On top of each jaw of a rifle rest, a piece is needed to close the stack and clamp the webbing that holds the side bag.

- Datum: the top face of the jaw plate, z = 0, at its centre. The face is 56 × 20 mm with 2.5 mm corners; x runs along the 56 mm.
- At the rifle's side, the side bag's recess, 34 mm wide, cuts 5 mm into that face through the plate's full height. Behind it a seat, 30.5 mm wide and 2.1 mm deep, runs on to 18 mm from the rifle's side. In it lie 2.3 mm of webbing and cloth, which must be pinched.
- M3 threads in the plate at x = ±17.5, 8.5 mm deep, for M3 × 10 cap screws.
- At x = ±24, M3 × 55 cap screws pass through the stack to threads 7.5 mm deep that start at z = -46.
- Heads are 5.5 mm wide and 3 mm high, and may not stand proud.
- Rifle stocks and hands brush against it; 150 N from a hand.
- Needed: 600 a year, for outdoor use.

The seat is 0.2 mm shallower than the cloth and webbing, so a flat underside does the pinching. The cap takes the plate's outline, 56 × 20 mm, and covers the whole seat.

Its 6 mm thickness is shared: 3.2 mm of counterbore sinks the heads, and 2.8 mm stays under them. The short screws then reach 7.2 mm into the plate and the long ones 6.2 mm into the threads below, neither touching bottom. The inner pair sits close beside the webbing, so the pressure acts next to the cloth.

The upper edge is rounded to 1.5 mm all round, because stocks rub on it.

The cap is milled from 6061 bar, tumbled to take off the burrs, and anodised grey. Aluminium is ample for a hand's push shared by four screws.

The part in CadQuery (millimetres):

```python
"""Jaw cap."""

import cadquery as cq

CLEAR = {3: 3.4, 4: 4.5, 5: 5.5, 6: 6.6, 8: 8.5, 10: 10.5}
jaw_w = 56
jaw_t = 20
jaw_r = 2.5
cap_h = 6
cap_r = 1.5
cap_m = 3
stack_screw_x = 24
cap_screw_x = 17.5
cap_bore_d = 5.8
cap_bore_h = 3.2


def jaw_blank(height):
    """A blank with the jaw plate's outline."""
    return (
        cq.Workplane("XY")
        .box(jaw_w, jaw_t, height, centered=(True, True, False))
        .edges("|Z")
        .fillet(jaw_r)
    )


cap = (
    jaw_blank(cap_h)
    .faces(">Z")
    .edges()
    .fillet(cap_r)
    .faces(">Z")
    .workplane(origin=(0, 0, cap_h))
    .pushPoints([(side * x, 0) for side in (-1, 1) for x in (cap_screw_x, stack_screw_x)])
    .cboreHole(CLEAR[cap_m], cap_bore_d, cap_bore_h)
)

result = cap
```
